This shaft turns a soil auger and holds it straight. Heights are from the middle of its bearing, up positive.

- Bearing: spherical plain, inner ring 12 mm bore, 10 mm wide, 15 mm across its faces, bore edges chamfered 0.3 mm.
- Above: a universal joint with a 12 mm bore from 132.5 to 152.5 and a 4 mm cross pin at 142.5. It bends about 156.
- Below: the auger's chuck, 12 mm bore from -46.5 to -5.3, with a 4 mm cross pin at -36.5. Its nose pushes on the ring when the auger is fed down.

When the auger is pulled out, the shaft must hang on the ring's top with 120 N. Torque is 15 N m at peak. A stone can push 150 N sideways at the auger's point, 346 mm below the bearing. Wet soil. 20 a year.

The stone decides the material. 150 N at 346 mm bends the shaft with 52 N m at the bearing, which is 308 MPa in 12 mm. Annealed 420 stainless yields at about 345, with nothing left for a notch. So it is turned and cross-drilled soft, then hardened and tempered to 45 HRC, and ground.

The pull needs a shoulder on the ring's top, right where the bending is worst. I make it a collar only 1 mm wide and 15 mm across, as wide as the ring's face, with 0.3 mm root radii. Its lower root lies in the ring's chamfer. Such small roots do notch the shaft: at a wide shoulder they would raise the 308 MPa about 2.5 times, to 770. So narrow a collar raises it less, and at 45 HRC the steel yields above 1000, so the stone doesn't bend the shaft for good.

The rest is one diameter, 11.98 mm, which slides into ring, joint and chuck. The shaft is 196 mm long, from -44.5 to 151.5, so it bottoms in neither bore. Two 4 mm cross holes take the pins.

CAD program (CadQuery, mm):

```python
"""Spindle, upright; the middle of its bearing lies at z = 396.5."""

import cadquery as cq

SHELF_Z = (400, 581)
SPINDLE_D, SPINDLE_PLAY, SPINDLE_Z = 12, 0.02, (352, 548)
COLLAR_D, COLLAR_W, COLLAR_ROOT = 15, 1, 0.3  # narrow, so that it notches the spindle less than a wide shoulder; the bearing's chamfer clears its root
CROSS_PIN, CROSS_PIN_Z = 4, (539, 360)
BALL_W = 10
BALL_RING = (22, 7)
BALL_Z = SHELF_Z[0] - BALL_RING[1] / 2

SPINDLE_SEAT, COLLAR_Z = SPINDLE_D - SPINDLE_PLAY, (BALL_Z + BALL_W / 2, BALL_Z + BALL_W / 2 + COLLAR_W)
SPINDLE_OUTSIDE = [(SPINDLE_SEAT / 2 - 0.5, SPINDLE_Z[0]), (SPINDLE_SEAT / 2, SPINDLE_Z[0] + 0.5), (SPINDLE_SEAT / 2, COLLAR_Z[0]), (COLLAR_D / 2, COLLAR_Z[0]),
                   (COLLAR_D / 2, COLLAR_Z[1]), (SPINDLE_SEAT / 2, COLLAR_Z[1]), (SPINDLE_SEAT / 2, SPINDLE_Z[1] - 0.5), (SPINDLE_SEAT / 2 - 0.5, SPINDLE_Z[1])]


def make_spindle():
    spindle = (
        cq.Workplane("XZ")
        .polyline([(0, SPINDLE_Z[0]), *SPINDLE_OUTSIDE, (0, SPINDLE_Z[1])])
        .close()
        .revolve(360, (0, 0, 0), (0, 1, 0))
    )
    seats = spindle.edges(cq.selectors.RadiusNthSelector(1))
    spindle = seats.sort(lambda edge: edge.Center().z)[1:3].fillet(COLLAR_ROOT)
    cross_pins = (
        cq.Workplane("XZ")
        .pushPoints([(0, z) for z in CROSS_PIN_Z])
        .circle(CROSS_PIN / 2)
        .extrude(SPINDLE_D / 2, both=True)
    )
    return spindle.cut(cross_pins)


result = make_spindle()
```
